- Fixed half of a hand-set swivel under a welding head's support. Datum: swivel axis and the joint face, z = 0.
- Below: a turning ring, bore 124 mm, with a flat face out to 174 mm diameter. It must be centred and slide on the joint face.
- Eight clamp blocks hold that ring, each drawn up by an M10 screw at radius 98 mm, every 45° from 4°. The blocks are 30 mm wide. Their toes hold the ring from below at radius 76 to 87 mm, and their heels press on the joint face from radius 105 to 110 mm.
- A 6 mm stop pin at radius 76 mm, 90°, reaches 5 mm below the face into the ring's groove.
- Above: a steel tube of 140 mm and a steel collar of 172 mm outside diameter, joined for good.
- A plastic liner of 109 mm passes through the middle.
- Load: 660 N hanging, 100 N m tipping.
- Room: a bracket starts 122 mm from the axis.
- 60 a year.

The tube and collar have to be joined for good, so this is weldable S235, turned from a ring, drilled, and painted after welding. The joint face, the spigot and the pin's hole are masked and stay bare, because the ring slides and is clamped there and the pin is pressed in.

A spigot of 123.4 mm, 8 mm long, centres the turning ring. The 0.6 mm of play is there because both halves are weldments and pull out of round. The bore is 110 mm, half a millimetre a side around the liner.

The flange is 220 mm across, just enough for the blocks' heels and 12 mm short of the bracket. It is 11 mm thick. The screws stand only 12 mm outside the collar. The ring loads a block's toe with up to 660 / 8 + 4 x 100 / (8 x 0.163) = 390 N. The block is a lever on its heel, with the toe 26 mm and the screw 9.5 mm away, so the screw carries 390 x 26 / 9.5 = 1070 N of working load and the heel presses with 680 N. Over the block's width less the hole, 19 mm, that bends the flange with 680 x 9.5 / (19 x 11² / 6) = 17 MPa. Tightening bends it more. At 15 N m a screw pulls with about 15 / (0.2 x 0.010) = 7500 N, seven times its working load, and the heel presses with 7500 x 16.5 / 26 = 4760 N. That makes 4760 x 9.5 / (19 x 11² / 6) = 118 MPa, half the 235 MPa at which S235 yields. The 48 N m usual for an M10 screw of class 8.8 would make about 380 MPa and could bend the flange for good, so the screws must be tightened to 15 N m and no more.

The screw holes are 11 mm. The pin's hole is reamed 0.03 mm under size, right through, so that the pin holds by its press fit.

The part in build123d (millimetres):

```python
"""Collar flange."""

from math import cos, radians, sin, tan
from build123d import *

def polar(radius, angles, middle=(0, 0)):
    return [(middle[0] + radius * cos(radians(a)), middle[1] + radius * sin(radians(a))) for a in angles]


CLEAR = {3: 3.4, 4: 4.5, 5: 5.5, 6: 6.6, 8: 9, 10: 11, 12: 13.5, 16: 17.5}
TAP_DRILL = {3: 2.5, 4: 3.3, 5: 4.2, 6: 5, 8: 6.8, 10: 8.5, 12: 10.2, 16: 14}
DOWEL_PRESS = 0.03
LEAD_IN = 0.5
DRILL_POINT = 140
RING_BORE = 124
FLANGE_D, FLANGE_T, FLANGE_BORE, SPIGOT_L = 220, 11, 110, 8
BLOCK_R, BLOCK_ANGLES = 98, [4 + 45 * k for k in range(8)]
STOP_R = 76
STOP_ANGLE = 90
WELDED_PLAY = 0.6  # between turned faces of two weldments
ORIGIN = Location()
SUBTRACT = Mode.SUBTRACT
TURN = {"+x": Rot(0, 90, 0), "-x": Rot(0, -90, 0), "+y": Rot(-90, 0, 0), "-y": Rot(90, 0, 0), "+z": Rot(0, 0, 0), "-z": Rot(180, 0, 0)}


def across(axis, at):
    """The sketch plane square to an axis; its own axes are the other two, in their order."""
    return {"x": Plane.YZ.offset(at), "y": Plane.XZ.offset(-at), "z": Plane.XY.offset(at)}[axis]


def on(side, at, points=((0, 0),)):
    """Places on the face that looks to that side, each with its z out of the face."""
    return [Location(across(side[1], at).from_local_coords(p)) * TURN[side] for p in points]


def outline(points):
    """A sketch through corners (a, b), or (a, b, radius) where they are round."""
    with BuildSketch() as sketch:
        corners = [p[:2] for p in points]
        clockwise = sum(a[0] * b[1] - a[1] * b[0] for a, b in zip(corners, corners[1:] + corners[:1])) < 0
        Polygon(*(corners[::-1] if clockwise else corners), align=None)
        for a, b, radius in (p for p in points if len(p) > 2 and p[2]):
            fillet(sketch.vertices().sort_by_distance((a, b, 0))[0], radius)
    return sketch.sketch


def chamfered(points):
    """The corners (r, z) of a half section given as (d, z), with each (d, z, chamfer) cut off."""
    corners = []
    for before, point, after in zip(points[-1:] + points[:-1], points, points[1:] + points[:1]):
        here = Vector(point[0] / 2, point[1])
        cuts = [here + (Vector(n[0] / 2, n[1]) - here).normalized() * point[2] for n in (before, after)] if len(point) > 2 else [here]
        corners += [(c.X, c.Y) for c in cuts]
    return corners


def spun(points):
    """The solid of a half section about z."""
    return Solid.revolve(Face(Wire.make_polygon([(r, 0, z) for r, z in chamfered(points)])), 360, Axis.Z)


def turned(points, place=ORIGIN, mode=Mode.ADD):
    """Revolves a half section, given as diameters and levels."""
    with BuildSketch(Plane(place * Plane.XZ.location)) as section:
        add(outline(chamfered(points)))
    revolve(section.sketch, Axis(place), mode=mode)


def hole(places, d, depth, blind=False, thread=0, fit=False, bore=None, sink=None, lead=0):
    """Holes from the faces at those places. thread: its pitch; fit: reamed or bored to H7; bore: a counterbore's diameter and depth; sink: a countersink's diameter; lead: a chamfer."""
    mouth = [(bore[0], 0), (bore[0], -bore[1]), (d, -bore[1])] if bore else [(sink or d + 2 * lead, 0), (d, (d - sink) / 2 if sink else -lead)] if sink or lead else [(d, 0)]
    core, end = (TAP_DRILL[d], depth + 2 * thread) if thread and blind else (d, depth)
    floor = [(core, -depth), (core, -end)] if core < d else []
    point = core / 2 / tan(radians(DRILL_POINT / 2)) if blind else 0
    with Locations(*places):
        add(spun([(0, 0), *mouth, (d, -depth), *floor, (0, -end - point)]), mode=SUBTRACT)


def clearance(places, m, depth):
    hole(places, CLEAR[m], depth)


with BuildPart() as ring:
    spigot = RING_BORE - WELDED_PLAY
    turned([(FLANGE_BORE, -SPIGOT_L, 1), (spigot, -SPIGOT_L, 1), (spigot, 0), (FLANGE_D, 0, LEAD_IN), (FLANGE_D, FLANGE_T, LEAD_IN), (FLANGE_BORE, FLANGE_T, 1)])
    clearance(on("-z", 0, polar(BLOCK_R, BLOCK_ANGLES)), 10, FLANGE_T)
    hole(on("-z", 0, polar(STOP_R, [STOP_ANGLE])), 6 - DOWEL_PRESS, FLANGE_T, fit=True)  # stop pin

result = ring.part
```
